Design the grip for a small cheese pan that comes out from under a heater. Datum: centre of the pan's rim, top face at z = 0, user towards −y.

The pan ends in a flat tang, 28 mm wide and 2 mm thick, top at z = 0, ending at y = −127 with 1.5 mm corners. Two beads along it, at x = ±7.5, stand 1.5 mm below its underside, with a 5 mm outer radius. A 2.7 mm hole at (0, −121.5) takes an M3 × 5 thread-rolling screw from below; its head is 5.6 mm across.

A spatula presses 10 N in the bowl, up to 47 mm beyond the datum. Fingers mustn't slide onto the hot tang, and nothing should reach nearer the pan than y = −100 or further out than −190. Another pan may sit 42 mm above or below. The empty pan must not tip off its shelf, so weight counts. It gets washed often. 300,000 a year.

Heat from the tang rules out plastics that soften, so this is moulded in phenolic, which also insulates. It is brittle, so a screw holds it, not a snap.

The tang slides 20 mm into a closed socket with 0.2 mm of play and grooves for the beads. Pressing in the bowl pushes the tang down at the mouth and up at its end. A solid bridge 10 mm long takes the first. The screw takes the second: 10 × 154 / 14.5 = 106 N. It threads into the tang, not the phenolic, and a groove in the socket's roof clears its tip.

The grip is 36 mm wide and 6.5 mm thick, with a round thumb hollow. In front of it a 35 mm disc stands above and below to stop the fingers, and leaves 7 mm to a pan 42 mm away.

The underside is cored to walls of 1.5 to 2 mm, to keep the pan from tipping. A slide in the mould forms the socket.

The part in CadQuery (millimetres):

```python
"""Handle."""

import math

import cadquery as cq

DRAFT = 1
PAN_T = 2
BOWL_R = 2 * PAN_T
TANG_W = 28
BEAD_X = 7.5
BEAD_R = 3
BEAD_H = 1.5
TANG_END = -127
NECK_Y, GUARD_Y, HOLLOW_Y, GRIP_END = -107, -131.5, -153, -172.5
GRIP_W, GRIP_T, GRIP_TOP, GRIP_CORNER, NECK_CORNER, GRIP_EDGE_R = 36, 6.5, 2.5, 3, 1.6, 1.2
GUARD_D, GUARD_T, GUARD_RIM, HOLLOW_D, HOLLOW_H = 35, 3, 2, 30, 2.5
GRIP_WALL, BELLY_W, BELLY_H, SOCKET_PLAY, TIP_ROOM = 1.5, 31, 1.5, 0.2, 1.1
GRIP_SCREW_Y, GRIP_SCREW_Z, HEAD_ROOM, BRIDGE_L, STRAP_W = -121.5, -4.5, 6.5, 10, 10
M3_CLEAR = 3.4


def handle_body():
    """The handle before it is cored out: grip, the belly under its neck, finger guard and thumb hollow."""
    mid = GRIP_TOP - GRIP_T / 2
    plan = (
        cq.Sketch()
        .rect(GRIP_W, NECK_Y - GRIP_END)
        .vertices(">Y")
        .fillet(NECK_CORNER)
        .reset()
        .vertices("<Y")
        .fillet(GRIP_CORNER)
        .reset()
    )
    grip = cq.Workplane("XY", origin=(0, (NECK_Y + GRIP_END) / 2, mid)).placeSketch(plan)
    body = grip.extrude(GRIP_T / 2, taper=DRAFT).union(grip.extrude(-GRIP_T / 2, taper=DRAFT))
    body = body.faces(">Z").edges().fillet(GRIP_EDGE_R)
    body = body.faces("<Z").edges().fillet(GRIP_EDGE_R)

    belly = (
        cq.Workplane("XY", origin=(0, (NECK_Y + GUARD_Y) / 2, mid))
        .rect(BELLY_W, NECK_Y - GUARD_Y)
        .extrude(-GRIP_T / 2 - BELLY_H, taper=DRAFT)
    )
    body = body.union(belly).faces("<Z").edges().fillet(GRIP_EDGE_R)
    body = body.cut(hollow_ball(0))

    section = (
        cq.Sketch()
        .polygon([
            (0, -GUARD_T / 2),
            (GUARD_D / 2, -GUARD_RIM / 2),
            (GUARD_D / 2, GUARD_RIM / 2),
            (0, GUARD_T / 2),
            (0, -GUARD_T / 2),
        ])
        .vertices(">X")
        .fillet(0.9)
        .reset()
    )
    guard = (
        cq.Workplane("XY", origin=(0, GUARD_Y, mid))
        .placeSketch(section)
        .revolve(360, (0, 0, 0), (0, 1, 0))
    )
    # where the guard rises from the top of the grip
    root = cq.selectors.BoxSelector(
        (-GRIP_W / 2, GUARD_Y - GUARD_T, mid),
        (GRIP_W / 2, GUARD_Y + GUARD_T, GRIP_TOP + 0.01),
    )
    return body.union(guard).edges(root).fillet(0.6)


def hollow_ball(skin):
    """The ball that forms the thumb hollow, or the wall under it."""
    r = (HOLLOW_D**2 / 4 + HOLLOW_H**2) / (2 * HOLLOW_H)
    return cq.Workplane("XZ", origin=(0, HOLLOW_Y, GRIP_TOP - HOLLOW_H + r)).sphere(r + skin)


def handle_bays():
    """Cored from below, to keep it light: the grip, and the socket's floor but for a bridge at its mouth and a strap for the screw."""
    under, start, end = GRIP_TOP - GRIP_T, GRIP_END + GRIP_WALL, GUARD_Y - GUARD_T / 2 - 0.3
    grip_bay = cq.Sketch().rect(GRIP_W - 2 * GRIP_WALL - 1, end - start).vertices().fillet(1.5).reset()
    bays = (
        cq.Workplane("XY", origin=(0, (start + end) / 2, under))
        .placeSketch(grip_bay)
        .extrude(GRIP_T - GRIP_WALL, taper=DRAFT)
        .cut(hollow_ball(GRIP_WALL))
    )

    floor_bay = (
        cq.Sketch()
        .rect((TANG_W - STRAP_W) / 2 - 1, NECK_Y - BRIDGE_L - TANG_END)
        .vertices()
        .fillet(1.5)
        .reset()
    )
    floor_bays = (
        cq.Workplane("XY", origin=(0, (TANG_END + NECK_Y - BRIDGE_L) / 2, under - BELLY_H))
        .rarray((TANG_W + STRAP_W) / 2 - 1, 1, 2, 1)
        .placeSketch(floor_bay)
        .extrude(BELLY_H - under - PAN_T, taper=DRAFT)
    )

    screw = cq.Workplane("XY", origin=(0, GRIP_SCREW_Y, GRIP_SCREW_Z))
    shank = screw.circle(M3_CLEAR / 2).extrude(-PAN_T - GRIP_SCREW_Z)
    head = screw.circle(HEAD_ROOM / 2).extrude(-(GRIP_SCREW_Z - under + BELLY_H))
    return bays.union(floor_bays).union(shank.union(head))


def handle_socket(length):
    """The closed slot for the tang, from its far end: grooves for the beads in its floor, and one for the screw's tip in its roof."""
    section = cq.Workplane("XZ", origin=(0, TANG_END - SOCKET_PLAY, 0))
    socket = (
        section.moveTo(0, (SOCKET_PLAY - PAN_T) / 2)
        .rect(TANG_W + 2 * SOCKET_PLAY, PAN_T + SOCKET_PLAY)
        .extrude(-length)
    )
    r, h = BEAD_R + PAN_T + SOCKET_PLAY, BEAD_R - BEAD_H
    w = math.sqrt(r**2 - h**2)
    for x in (-BEAD_X, BEAD_X):
        groove = (
            section.moveTo(x - w, 0)
            .threePointArc((x, h - r), (x + w, 0))
            .close()
            .extrude(-length)
        )
        socket = socket.union(groove)
    lips = cq.selectors.BoxSelector(
        (-TANG_W / 2, TANG_END - 1, -PAN_T - 0.01),
        (TANG_W / 2, TANG_END + length, -PAN_T + 0.01),
    )
    socket = socket.edges("|Y").edges(lips).fillet(BOWL_R - PAN_T)
    tip = section.moveTo(0, TIP_ROOM / 2).rect(M3_CLEAR, TIP_ROOM).extrude(-length)
    return socket.union(tip)


body, bays, socket = handle_body(), handle_bays(), handle_socket(NECK_Y - TANG_END + 1)
result = body.cut(bays).cut(socket)
```
